- Delivers a gearbox's torque to the customer's pulley, sprocket or coupling.
- Measured from the shaft's inner end:
  - ball bearing, 45 bore x 19, at 0, then a 12 mm spacer
  - gear wheel, bore 50, from 31 to 91, key 14 x 9 x 50
  - ball bearing, 45 bore x 25, from 102
  - 44 mm seal lip, between 136 and 146
  - customer's hub, from 154 to 234: 40 mm k6, key 12 x 8 x 70, M16 thread in the end
- Peak 480 Nm with 5,000 N across the middle of the hub, and 1.7 kN of thrust either way from the wheel.
- 190 rpm, both directions; dust outside, oil inside.
- Quantity: 1,500 a year.

Everything on this shaft is threaded on from one end or the other, so the diameters fall both ways from a 60 mm collar. The wheel stops against one side of it and the outer bearing against the other.

The 5,000 N pull bends the shaft most at the outer bearing, 79.5 mm away: 44 MPa. Torsion peaks in the 40 mm end, at 38 MPa before the keyseat raises it. 42CrMo4 leaves ample margin for fatigue and can be induction hardened under the seal, to 52 HRC.

- **Seal track:** 44 mm, so the 45 mm bearing passes over without marking it.
- **Wheel seat:** starts 1 mm inside the wheel, so the spacer clamps the wheel itself.
- **Keyseats:** round-ended, which keeps the keys from creeping.
- **Shoulders:** 0.8 mm root radii.
- **Outer end:** a 60° centre lies ahead of the M16 thread, so the shaft can be ground between centres.

The model, in CadQuery:

```python
"""Output shaft."""

from math import radians, tan
import cadquery as cq

SEAT_FIT, WHEEL_FIT = 0.01, 0.03  # k6 at the shaft end and under bearings, whose bores run 0 to 0.01 small; p6 under gears
KEY_FIT = 0.03
OUT_SEAL = (44, 65, 10)
HUB_2 = (80, 10)
MESH_2 = 119
WHEEL_2_KEY, END_KEY = (14, 9, 50, 5.5, 3.8), (12, 8, 70, 5, 3.3)
END_TAP = (16, 36, 14, 42)
OUTPUT_Z = 53
OUTPUT_STEPS = [(45 + SEAT_FIT, 32, True), (50 + WHEEL_FIT, 59, True), (60, 11, False), (45 + SEAT_FIT, 26, True), (OUT_SEAL[0], 26, True), (40 + SEAT_FIT, 80, True)]  # end: keyed shaft 40
CHAMFER, ROOT_R = 1, 0.8
CENTRE_DEPTH, END_CENTRE_DEPTH = 4, 17  # 60 degree centres; at the output end ahead of the thread, as DIN 332 D
OUTPUT_KEYS = [(WHEEL_2_KEY, 50, MESH_2 - HUB_2[1] / 2 + 0.5 - OUTPUT_Z), (END_KEY, 40, sum(s[1] for s in OUTPUT_STEPS) - 40)]


def shaft_profile(steps, stock=0):
    """Outside of a stepped shaft as (radius, z) points, with a chamfer on the outer corner of each step, which takes all of a low one; stock is added to the ground seats."""
    points, z = [], 0
    for before, (d, length, ground), after in zip([(0,)] + steps, steps, steps[1:] + [(0,)]):
        r = d / 2 + stock * ground
        first, last = (rise if rise < CHAMFER else stock * ground + (CHAMFER if rise > 4 else CHAMFER / 2) for rise in ((d - before[0]) / 2, (d - after[0]) / 2))
        points += [(r - first, z), (r, z + first)] if before[0] < d else [(r, z)]
        z += length
        points += [(r, z - last), (r - last, z)] if after[0] < d else [(r, z)]
    return list(dict.fromkeys((round(r, 3), z) for r, z in points))


def centre_hole(z, way, depth=CENTRE_DEPTH):
    return cq.Workplane(obj=cq.Solid.makeCone(depth * tan(radians(30)), 0, depth, cq.Vector(0, 0, z), cq.Vector(0, 0, way)))


def shaft(steps, keys):
    points = shaft_profile(steps)
    roots = [(r, z) for (r, z), (r0, _), (r1, _) in zip(points[1:], points, points[2:]) if r <= min(r0, r1)]
    body = (
        cq.Workplane("XZ")
        .polyline([(0, 0), *points, (0, points[-1][1])])
        .close()
        .revolve(360, (0, 0, 0), (0, 1, 0))
        .edges("%CIRCLE")
        .filter(lambda e: any(abs(e.radius() - r) < 1e-3 and abs(e.Center().z - z) < 1e-3 for r, z in roots))
        .fillet(ROOT_R)
    )
    for (width, _, length, depth, _), d, z in keys:
        keyway = (
            cq.Workplane("YZ", origin=(d / 2 - depth, 0, z))
            .slot2D(length - KEY_FIT, width - KEY_FIT, 90)
            .extrude(depth + 1)
        )
        body = body.cut(keyway)
    return body


end = sum(step[1] for step in OUTPUT_STEPS)
tap, tap_depth, drill, drill_depth = END_TAP
end_face = cq.Workplane("XY", origin=(0, 0, end))

result = (
    shaft(OUTPUT_STEPS, OUTPUT_KEYS)
    .cut(end_face.circle(tap / 2).extrude(-tap_depth))
    .cut(end_face.circle(drill / 2).extrude(-drill_depth))
    .cut(centre_hole(end, -1, END_CENTRE_DEPTH))
    .cut(centre_hole(0, 1))
)
```
